- Holds a radar and a camera under a drone's nose, both looking ahead.
- Datum: the craft's centre at floor level; −y is forward.
- Support: the front face of a beam at y = −185, with two M5 bolts at x = ±60, z = 617.5.
- Radar: 110 g, its back at y = −282, held by M4 screws from behind at x = ±20, z = 640.
- Camera with lamps: 164 g. It hangs from a level face at z = 604 by two M4 screws from above, at x = ±14, y = −262.
- Their cable needs a way through with a 27 mm rubber grommet, near y = −222.
- An electronics shelf above starts at z = 660.
- Landing shocks reach 2 g, and rotor vibration is constant. The rotors have two blades each and turn at 1620 rpm in loaded hover, 2150 rpm at most.
- 300 a year.

The radar wants an upright face, the camera a level one, and the beam another upright one 97 mm behind the radar. One 2 mm sheet joins all three with two bends, and two more turn its sides up.

Strength isn't the issue. At 2 g the 0.27 kg of sensors weighs about 5 N, and beside the cable hole that bends the sheet to about 1 MPa. Vibration matters more. A flat sheet wouldn't do, even one that widened from 60 mm at the radar to 144 mm at the beam. The sensors' mass sits about 110 mm ahead of the beam and such a sheet would sag some 0.25 mm under it, so it would nod at about 15.8/√0.25, or 30 Hz. The rotors turn at 27 to 36 Hz and would shake it in resonance; the two bends at its ends run crosswise and don't help. So the level part's sides are turned up 20 mm high and welded to both flanges. That makes the section beside the cable hole over 100 times as stiff, and leaves less than 0.003 mm of the sag.

The flange at the beam gives a little too. The sensors weigh 2.7 N at rest, and the bolts sit 9.5 mm above the bend, so each side pulls the flange with 2.7 × 110/9.5/2, or 16 N, 6.5 mm from the nut's edge. A strip 16 mm wide gives 0.002 mm there, which is 0.022 mm at the sensors. With 0.025 mm in all the bracket nods at about 15.8/√0.025, or 100 Hz, past the blades' 72 Hz. That is why the sides run from 56 mm apart at the radar to only 100 mm at the beam, just inside the nuts: outside them the flange would have twice the length to bend over, and eight times the give. The flange itself runs on to 144 mm for the bolts, and its nuts are free for a socket from ahead.

Welding softens the sheet beside its seams, to a yield point of about 65 MPa. At 2 g the flange sees less than 20 MPa there.

The front flange stops at z = 652, 8 mm below the shelf. The camera's screws come down through the level part, and the radar's screws come forward through the front flange. A 27 mm hole on the centreline takes the grommet.

5052-H32 bends and welds well and stands the wet. Laser and brake need no dedicated tooling, and the bends hold the sides in place for their four short welds. These lie on the inner faces of the sides, clear of the nuts and of the beam.

The part in CadQuery (millimetres):

```python
"""Sensor bracket."""

import cadquery as cq

FRAME_HALF = 185
FRAME_BOTTOM, LOWER_H = 600, 35
LOWER_Z = FRAME_BOTTOM + LOWER_H / 2
BOX_BOLT_X = 60
FEED_D = 24
DECK_T = 2
SENSOR_Z = 604
RADAR_BACK = 282
RADAR_SCREWS = [(-20, 640), (20, 640)]
CAMERA_SCREWS = [(-14, -262), (14, -262)]
SENSOR_WAY = (0, -222)
SIDE_H, SIDE_FRONT, SIDE_BACK = 20, 28, 50  # the turned-up sides, and their outer faces from the middle at the radar and at the beam
BEND = 2 * DECK_T  # a bend's outer radius
CLEAR = {3: 3.4, 4: 4.5, 5: 5.5, 6: 6.6, 8: 9}

BOX_BOLTS = [(-BOX_BOLT_X, LOWER_Z), (BOX_BOLT_X, LOWER_Z)]


def turned_up():
    """The right side of the level part, welded to both flanges and notched where its bend would meet theirs."""
    out = cq.Vector(RADAR_BACK - FRAME_HALF, SIDE_FRONT - SIDE_BACK, 0)
    middle = ((SIDE_FRONT + SIDE_BACK) / 2, -(RADAR_BACK + FRAME_HALF) / 2, SENSOR_Z)
    front, back, low = DECK_T / 2 - RADAR_BACK, -FRAME_HALF - DECK_T / 2, SENSOR_Z + BEND
    wall = (
        cq.Workplane(cq.Plane(middle, out, out.cross(cq.Vector(0, 0, 1))))
        .moveTo(-12, 0)
        .lineTo(-BEND, 0)
        .tangentArcPoint((BEND, BEND))
        .lineTo(0, SIDE_H)
        .lineTo(-DECK_T, SIDE_H)
        .lineTo(-DECK_T, BEND)
        .tangentArcPoint((-DECK_T, -DECK_T))
        .lineTo(-12, DECK_T)
        .close()
        .extrude(60, both=True)
    )
    room = (
        cq.Workplane("YZ")
        .polyline([(front, 660), (front, low), (front + 5, low), (front + 5, SENSOR_Z - 1),
                   (back - 5, SENSOR_Z - 1), (back - 5, low), (back, low), (back, 660)])
        .close()
        .extrude(80, both=True)
    )
    return wall.intersect(room)


side = turned_up()

bracket = (
    cq.Workplane("YZ")
    .moveTo(-RADAR_BACK, 652)
    .lineTo(-RADAR_BACK, SENSOR_Z + BEND)
    .tangentArcPoint((BEND, -BEND))
    .lineTo(-FRAME_HALF - BEND, SENSOR_Z)
    .tangentArcPoint((BEND, BEND))
    .lineTo(-FRAME_HALF, 630)
    .lineTo(-FRAME_HALF - DECK_T, 630)
    .lineTo(-FRAME_HALF - DECK_T, SENSOR_Z + BEND)
    .tangentArcPoint((-DECK_T, -DECK_T))
    .lineTo(-RADAR_BACK + BEND, SENSOR_Z + DECK_T)
    .tangentArcPoint((-DECK_T, DECK_T))
    .lineTo(-RADAR_BACK + DECK_T, 652)
    .close()
    .extrude(80, both=True)
)

# the flanges' widths
half = [(30, -RADAR_BACK), (30, -230), (72, -230), (72, -FRAME_HALF)]
widths = (
    cq.Workplane("XY", origin=(0, 0, SENSOR_Z))
    .polyline(half + [(-x, y) for x, y in reversed(half)])
    .close()
    .extrude(660 - SENSOR_Z)
)
bracket = bracket.intersect(widths)

# the level part ends where its sides turn up
beyond = (
    cq.Workplane("XY", origin=(0, 0, SENSOR_Z - 1))
    .polyline([(SIDE_FRONT - 5, -RADAR_BACK - 1), (SIDE_BACK - 5, 1 - FRAME_HALF),
               (80, 1 - FRAME_HALF), (80, -RADAR_BACK - 1)])
    .close()
    .extrude(BEND + 1)
)
bracket = bracket.cut(beyond).cut(beyond.mirror("YZ"))
bracket = bracket.union(side).union(side.mirror("YZ"))

level = cq.Workplane("XY", origin=(0, 0, SENSOR_Z))
bracket = bracket.cut(level.pushPoints(CAMERA_SCREWS).circle(CLEAR[4] / 2).extrude(DECK_T))
bracket = bracket.cut(
    cq.Workplane("XY", origin=(0, 0, SENSOR_Z)).center(*SENSOR_WAY).circle((FEED_D + 3) / 2).extrude(DECK_T)
)
bracket = bracket.cut(
    cq.Workplane("XZ", origin=(0, DECK_T - RADAR_BACK, 0))
    .pushPoints(RADAR_SCREWS)
    .circle(CLEAR[4] / 2)
    .extrude(DECK_T)
)
bracket = bracket.cut(
    cq.Workplane("XZ", origin=(0, -FRAME_HALF, 0))
    .pushPoints(BOX_BOLTS)
    .circle(CLEAR[5] / 2)
    .extrude(DECK_T)
)

result = bracket
```
